A quadcopter's flat motor frame needs a second plate on top of its centre. It has three jobs: stiffen the frame's middle, centre the body shell, and hold the tail shell up from below.

Datum is the centre of its lower face. The body shell's bore is 59.2 mm across at this height. The tail's lugs press up against the lower face at radius 26.1 on the x and y axes, with M2 screws that need threads here; the worst pull on one is about 13 N. M3 screws for the circuit boards pass on a 30.5 mm square, and M2 screws for the battery cage at x ±16, y 5.

Leave room for a capacitor, 10 wide and 16 long along y, standing 2 mm up through the middle, for two 4 mm leads rising at x ±8, y 22, and for a 4 mm loom at x 23.5, y −6. 300 a year, dry.

Flat, with threads: I laser-cut it from 2.5 mm aluminium 6061-T6, then tap it and anodise it. At 2.5 mm an M2 thread gets six turns, ample for 13 N, and no nuts have to be held inside a closed shell.

The middle is a 37.5 mm square with rounded corners, which leaves 3.5 mm round each board screw's centre. From it four ears, 5.6 mm wide, reach out along x and y. Their tips are cut to a circle of 58.7 mm, so they centre the body's bore with 0.25 mm of play all round, and each carries one tail thread.

Ears rather than a full disc keep the corners open: the two power leads pass on either side of the +y ear, and the loom beside the +x one. A 26 mm square window with 6 mm corners clears the capacitor and takes out metal that does little for stiffness. Where ears meet square, a 1 mm fillet eases the corner.

The part in build123d (millimetres):

```python
"""Centre plate."""

import math
from build123d import *

SIDES = (0, 90, 180, 270)  # tail screws
BODY_R = 31
BODY_WALL = 1.4
TAIL_SCREW_R = 26.1
M3_CLEAR = 3.4
M2_CLEAR = 2.4
STACK_PITCH = 30.5  # standard flight stack, M3
EDGE_R = 3.5  # of the metal round a screw
CENTRE_W = STACK_PITCH + 2 * EDGE_R
PLATE_T, PLATE_WINDOW = 2.5, (26, 26, 6)
EAR_W, EAR_FILLET, PILOT_PLAY = 5.6, 1, 0.25
CAGE_LEG_X = 16
CAGE_SCREW_Y = 5


def polar(radius, angle, z=0.0):
    return (radius * math.cos(math.radians(angle)), radius * math.sin(math.radians(angle)), z)


def square(half_x, half_y):
    return [(half_x, half_y), (-half_x, half_y), (-half_x, -half_y), (half_x, -half_y)]


STACK_HOLES = square(STACK_PITCH / 2, STACK_PITCH / 2)
TAIL_SCREWS = [polar(TAIL_SCREW_R, a)[:2] for a in SIDES]
CAGE_SCREWS = [(side * CAGE_LEG_X, CAGE_SCREW_Y) for side in (1, -1)]


def inside_corners(face):
    """The corners of an outline at which the material turns more than 180 degrees."""
    ring = lambda v: sum(face.is_inside((v.X + dx, v.Y + dy, 0)) for dx, dy, _ in [polar(0.1, a + 2) for a in range(0, 360, 10)])
    return [v for v in face.outer_wire().vertices() if ring(v) > 19]


with BuildPart() as plate:
    with BuildSketch() as outline:
        with PolarLocations(0, 2, 0, 180):
            Rectangle(2 * BODY_R, EAR_W)
        Circle(BODY_R - BODY_WALL - PILOT_PLAY, mode=Mode.INTERSECT)
        fillet([v for v in outline.vertices() if Vector(v).length > CENTRE_W / 2], EAR_FILLET)
        RectangleRounded(CENTRE_W, CENTRE_W, EDGE_R)
        fillet(inside_corners(outline.face()), EAR_FILLET)
        RectangleRounded(*PLATE_WINDOW, mode=Mode.SUBTRACT)
        with Locations(*STACK_HOLES):
            Circle(M3_CLEAR / 2, mode=Mode.SUBTRACT)
        with Locations(*CAGE_SCREWS):
            Circle(M2_CLEAR / 2, mode=Mode.SUBTRACT)
        with Locations(*TAIL_SCREWS):
            Circle(1, mode=Mode.SUBTRACT)  # tapped M2
    extrude(amount=PLATE_T)

result = plate.part
```
